Design the blade of a toy kitchen turner, for flipping pretend pancakes in a pan 97 mm across inside.

- A handle of 2 mm steel wire is spot welded to it. Its two legs lie 4 mm apart between centres and need a flat 8 mm long.
- The blade should look slotted, like a real one, but no opening may be 5 mm wide or more, to keep fingertips out.
- In play its far edge is pressed with up to 5 N across the blade. The handle may be pulled with 90 N.
- No sharp corners. It is washed and chewed.
- Hung on its peg, it has 28 mm free to either side of its centre line.
- The yearly need is 20,000.

A flat blade needs no forming, so it is stamped from 1.2 mm stainless 304, then tumbled and polished.

It is 52 mm long and widens from 26 mm at the shoulder to 33 mm at the far edge, small enough to turn about in the pan. The outer corners have 3 mm radii. A tab 10 mm wide and 8 mm long takes the two wire legs.

Nine slots, each 10 × 4 mm, stand in three rows of three along the blade. They are more than three times as wide as the sheet is thick, which suits the punches, and still too narrow for a fingertip. At least 3.5 mm of metal remains between them.

The root of the tab is the weak place. With 5 N at the far edge, 5 × 52 over 10 × 1.2² / 6 gives 108 MPa, about half the yield of 304. The 90 N pull, 1.6 mm off the sheet's middle, gives under 70 MPa.

The part in CadQuery (millimetres):

```python
"""Turner blade."""

import cadquery as cq

SHEETS = {"Pan": 0.5, "Lid": 0.8, "Ladle bowl": 1, "Skimmer dish": 1, "Turner blade": 1.2}
TAB_W = 10
TAB_L = 8
TURNER_L, TURNER_SLOT_L, TURNER_SLOT_W = 52, 10, 4
TURNER_SLOTS = [(x, y) for x in (-7.5, 0, 7.5) for y in (-12, -26, -40)]
TURNER_HALF = [(TAB_W / 2, TAB_L, 1.5), (TAB_W / 2, 0, 1.5), (13, 0, 3), (16.5, -TURNER_L, 3)]
TURNER_OUTLINE = [(-x, y, r) for x, y, r in TURNER_HALF] + TURNER_HALF[::-1]

thickness = SHEETS["Turner blade"]

blade = cq.Workplane("XY").polyline([c[:2] for c in TURNER_OUTLINE]).close().extrude(thickness)
for x, y, r in TURNER_OUTLINE:
    blade = blade.edges(cq.selectors.NearestToPointSelector((x, y, thickness / 2))).fillet(r)

slots = (
    cq.Workplane("XY")
    .pushPoints(TURNER_SLOTS)
    .slot2D(TURNER_SLOT_L, TURNER_SLOT_W, 90)
    .extrude(thickness)
)

result = blade.cut(slots)
```
